- Lets the wearer see a status lamp through the opaque back of an artificial hand.
- Datum: the outer face of the back, which is nearly flat here and 1.8 mm thick.
- The opening is 8.2 x 4.2 mm with round ends.
- The lamp's circuit board lies 10.7 mm below the outer face. Keep at least 5 mm above the board for its components.
- The window must keep out rain and must not fall inward when pressed.
- Outdoor use, -5 to 45 °C; 200 needed a year.

A small light guide does this job, printed in translucent resin so that the lamp shows as an even glow.

It is 8 x 4 mm with round ends, which leaves 0.1 mm all round for adhesive. The bond both seals it and holds it.

I make it 5 mm long, although the wall is only 1.8 mm. About 0.3 mm stands proud outside and about 2.9 mm reaches inside. That inner length gives a fillet of glue something to grip and brings the window nearer the lamp, while 6 mm stays free above the board.

Both ends have a 0.3 mm chamfer. The inner one helps it enter the opening, and the outer one takes the sharp edge off the part that stands proud.

The part in CadQuery (millimetres):

```python
"""Lamp window. z = 0 is its inner end; the outer face of the hand's back lies at about z = 4.7.

LAMP_Z gives the heights of its two ends in the hand; only their difference, the length, counts here.
"""

import cadquery as cq

LEAD_IN = 0.3
LAMP_L = 8
LAMP_W = 4
LAMP_Z = (13, 18)

window = (
    cq.Workplane("XY")
    .box(LAMP_L, LAMP_W, LAMP_Z[1] - LAMP_Z[0], centered=(True, True, False))
    .edges("|Z")
    .fillet(min(LAMP_L, LAMP_W) / 2 - 0.1)
    .faces("<Z or >Z")
    .edges()
    .chamfer(LEAD_IN)
)

result = window
```
